A welding table carries the welding current, while the cart beneath it is earthed. Under each of the table's four feet something must keep the two apart and still hold the table firmly. The foot is a steel plate of 36 x 72 mm with 8 mm corners. From its centre, two M6 screws in 8 mm insulating sleeves pass at ±26 mm along its length, and an M16 stud comes through the middle into a 22 mm hole in the deck. Each screw pulls with 7 kN, and one foot may have to take the table's whole load of 2,220 N. Grinding dust settles around it. The yearly need is 200.

The pad must insulate under steady pressure. Two screws and the table load press with 14,000 + 2,220 N on about 2,040 mm², what is left of the foot's area after the holes, or 8 MPa. Rubber or a soft plastic would creep and let the screws go slack; phenolic laminate holds its thickness. It is milled from 3 mm sheet, which needs no tooling for 200 a year.

The outline is 40 x 76 mm with 10 mm corners, 2 mm beyond the foot all round. Conductive dust then has to bridge 5 mm over the edge instead of 3.

The middle hole is 17 mm, half a millimetre clear of the stud, which hangs free in the deck's larger hole. The two 8.5 mm holes pass the sleeves with 0.25 mm each side, so the screws also keep the pad in place.

The model, in OpenSCAD:

```openscad
// Post pad.

$fn = 96;

TABLE_POST_THREAD = 16;
POST_FOOT = [36, 72];
POST_FOOT_SCREWS = 52;
POST_PAD_T = 3;
POST_PAD_RIM = 2;
BUSH_HOLE = 8.5;

module rounded_rectangle(size, r) {
    offset(r = r)
        square([size[0] - 2 * r, size[1] - 2 * r], center = true);
}

module post_screws() {
    for (j = [-1, 1])
        translate([0, j * POST_FOOT_SCREWS / 2])
            children();
}

linear_extrude(height = POST_PAD_T)
    difference() {
        rounded_rectangle([for (size = POST_FOOT) size + 2 * POST_PAD_RIM], 8 + POST_PAD_RIM);
        circle(d = TABLE_POST_THREAD + 1);
        post_screws() circle(d = BUSH_HOLE);
    }
```
